- Seals and guides a motor's power cable where it passes under a plastic cover onto a pad that is part resin, part metal.
- Datum: pad surface; origin below the outer face of the cover's front wall; "behind" is inward; left and right are as seen looking out along the cable.
- Cable: 6.4 jacket, axis 6 above the pad. A brass ferrule 4 long is crimped on it, with a flange 11 x 7.2 x 0.5 that must bear behind the wall.
- Cover: 27 x 12, walls 1.5, room 13.4 x 9 and 10.5 high. Its front wall has an arch 7.8 wide, flaring 3° a side downward. It stands 1.2 off the pad on two 4.4 feet, 10.3 either side and 7 behind.
- Pad: a sharp-edged slot 6.2 to 6.6 wide, 3.8 left of centre, from 3.1 to 10.1 behind. Three 1.9 leads go down it.
- The pad is metal from 3.1 behind. Its first 2.6 is moulded resin, level with the metal, and the 0.5 joint between them is filled with sealant. From 0.5 in front of the cover the resin stands 0.2 higher.
- An earth screw 3.6 right of centre, 6.4 behind, must stay bare.
- IP55 at about 110 °C, with tugs and bending outside. 10,000 a year.

Three rubber jobs meet here: sealing the cable, sealing the cover and protecting the leads. One moulding does all three, so there are no loose gaskets to forget. It is vulcanised straight onto jacket and ferrule, in an NBR compound for 120 °C.

The neck is 8.2 wide, and the cover's 7.8 arch squeezes it by 0.2 a side. A rim in front and a flange behind trap the wall. The ferrule's 11 mm flange lies just behind the neck and cannot pass the arch, so it takes pull and twist. A nose 4.5 long supports the jacket as it leaves.

Under the cover the sheet is 1.2 thick, equal to the gap. A bead 1.5 high round the room gets the squeeze. A collar 5.8 square with 0.8 walls reaches 2.6 into the slot and keeps the leads off its edges. The sheet stops short of the earth screw.

The model, in build123d:

```python
"""Power bush."""

from functools import cache
from math import radians, tan
from build123d import *

CORE_DRAFT = 3
OUTLET_W, OUTLET_L, OUTLET_H, OUTLET_WALL, OUTLET_Z = 27, 12, 12, 1.5, 54
OUTLET_SCREW_X = 10.3
OUTLET_SCREW_Z = 61
OUTLET_SCALLOP = 2.5
POWER_D = 6.4
POWER_H = 6
BUSH_D = 8.2
BUSH_RIM_D = 9.6
BUSH_RIM = 1
BUSH_NOSE = 4.5
BUSH_NECK, BUSH_FLANGE = OUTLET_WALL + 0.2, 1.6
JACKET_END = BUSH_NECK + BUSH_FLANGE
FERRULE_L, FERRULE_WALL, FERRULE_BITE, WING_W, WING_H, WING_T = 4, 0.3, 0.2, 11, 7.2, 0.5  # crimped 0.2 into the jacket
GASKET_T, GASKET_GAP, GASKET_BEAD, COLLAR_D = 1.5, 1.2, 1.1, 4.4
LEAD_SLOT_X = -3.8
LINER_W, LINER_WALL, LINER_DEPTH, LINER_Z = 5.8, 0.8, 2.6, 61.1  # a rubber collar lines that slot


def level(z):
    return Plane.XY.offset(z)


def ring(outside, inside):
    with BuildSketch() as annulus:
        Circle(outside / 2)
        Circle(inside / 2, mode=Mode.SUBTRACT)
    return annulus.sketch


def sleeve(outside, inside, length):
    with BuildPart() as part:
        extrude(ring(outside, inside), amount=length)
    return part.part


def make_ferrule(cable):
    """As it is crimped into the jacket."""
    bore = cable - 2 * FERRULE_BITE
    return sleeve(bore + 2 * FERRULE_WALL, bore, FERRULE_L)


OUTLET_SCREWS = [(way * OUTLET_SCREW_X, OUTLET_Z - OUTLET_SCREW_Z) for way in (1, -1)]


def outlet_outline():
    """Seen from above; y = 0 is the front wall, where the cable leaves."""
    with BuildSketch() as outline:
        with Locations((0, -OUTLET_L / 2)):
            RectangleRounded(OUTLET_W, OUTLET_L, 1.8)
    return outline.sketch


def outlet_room(margin=0):
    with BuildSketch() as room:
        with Locations((0, -OUTLET_L / 2)):
            RectangleRounded(2 * (OUTLET_SCREW_X - OUTLET_SCALLOP - 1.1 + margin), OUTLET_L - 2 * (OUTLET_WALL - margin), 0.8 + margin)
    return room.sketch


def arch(width, y, foot=0):
    """A section across the power cable, round on top and flaring to its foot; the sketch faces -y."""
    flare = (POWER_H - foot) * tan(radians(CORE_DRAFT))
    with BuildSketch(Plane.XZ.offset(-y)) as section:
        with BuildLine():
            Polyline((-width / 2, POWER_H), (-width / 2 - flare, foot), (width / 2 + flare, foot), (width / 2, POWER_H))
            CenterArc((0, POWER_H), width / 2, 0, 180)
        make_face()
    return section.sketch


POWER_FERRULE = Pos(0, -BUSH_NECK - WING_T, POWER_H) * Rot(X=-90)


def make_power_ferrule():
    """Its flange is wider than the arch in the outlet's wall, and takes pull and twist."""
    with BuildPart() as ferrule:
        add(make_ferrule(POWER_D))
        with BuildSketch():
            RectangleRounded(WING_W, WING_H, 1)
            Circle(POWER_D / 2, mode=Mode.SUBTRACT)
        extrude(amount=WING_T)
    return ferrule.part


@cache
def make_power_bush():
    """Vulcanised onto the jacket and its ferrule, in one with the outlet's gasket and the liner of the pad's slot."""
    room, liner = outlet_room().bounding_box(), (LEAD_SLOT_X, OUTLET_Z - LINER_Z)
    with BuildPart() as bush:
        with BuildSketch():
            add(outlet_outline())
            add(outlet_room(), mode=Mode.SUBTRACT)
            with Locations(*OUTLET_SCREWS):
                Circle(COLLAR_D / 2 + 0.05, mode=Mode.SUBTRACT)
            with Locations((LEAD_SLOT_X + LINER_W / 2, -OUTLET_L / 2)):
                Rectangle(LINER_W + 0.5, OUTLET_L, align=(Align.MAX, Align.CENTER))
        extrude(amount=GASKET_GAP)
        with BuildSketch(level(GASKET_GAP)):  # the bead that seals round the room
            add(outlet_room(GASKET_BEAD))
            add(outlet_room(), mode=Mode.SUBTRACT)
        extrude(amount=GASKET_T - GASKET_GAP)
        # Nose, rim and neck; the outlet's arch squeezes the neck
        extrude(arch(BUSH_D, BUSH_NOSE, 0.3), amount=BUSH_NOSE + BUSH_NECK, dir=(0, -1, 0))
        extrude(arch(BUSH_RIM_D, BUSH_RIM, 0.3), amount=BUSH_RIM, dir=(0, -1, 0))
        # The flange behind the wall and the liner
        with BuildSketch():
            with Locations((0, -BUSH_NECK)):
                Rectangle(room.size.X - 0.6, BUSH_FLANGE, align=(Align.CENTER, Align.MAX))
        extrude(amount=OUTLET_H - OUTLET_WALL - 0.1)
        with BuildSketch():
            with Locations((0, -1)):
                Rectangle(room.size.X + 1, JACKET_END - 1, align=(Align.CENTER, Align.MAX))
        extrude(amount=GASKET_GAP)
        with BuildSketch():
            with Locations(liner):
                RectangleRounded(LINER_W, LINER_W, 1.4)
        extrude(amount=-LINER_DEPTH)
        with BuildSketch(level(GASKET_GAP)):
            with Locations(liner):
                RectangleRounded(LINER_W - 2 * LINER_WALL, LINER_W - 2 * LINER_WALL, 0.6)
        extrude(amount=-GASKET_GAP - LINER_DEPTH, mode=Mode.SUBTRACT)
        with BuildSketch(Plane.XZ.offset(JACKET_END)):
            with Locations((0, POWER_H)):
                Circle(POWER_D / 2)
        extrude(amount=-JACKET_END - BUSH_NOSE, mode=Mode.SUBTRACT)
        add(POWER_FERRULE * make_power_ferrule(), mode=Mode.SUBTRACT)
    return bush.part


result = make_power_bush()
```
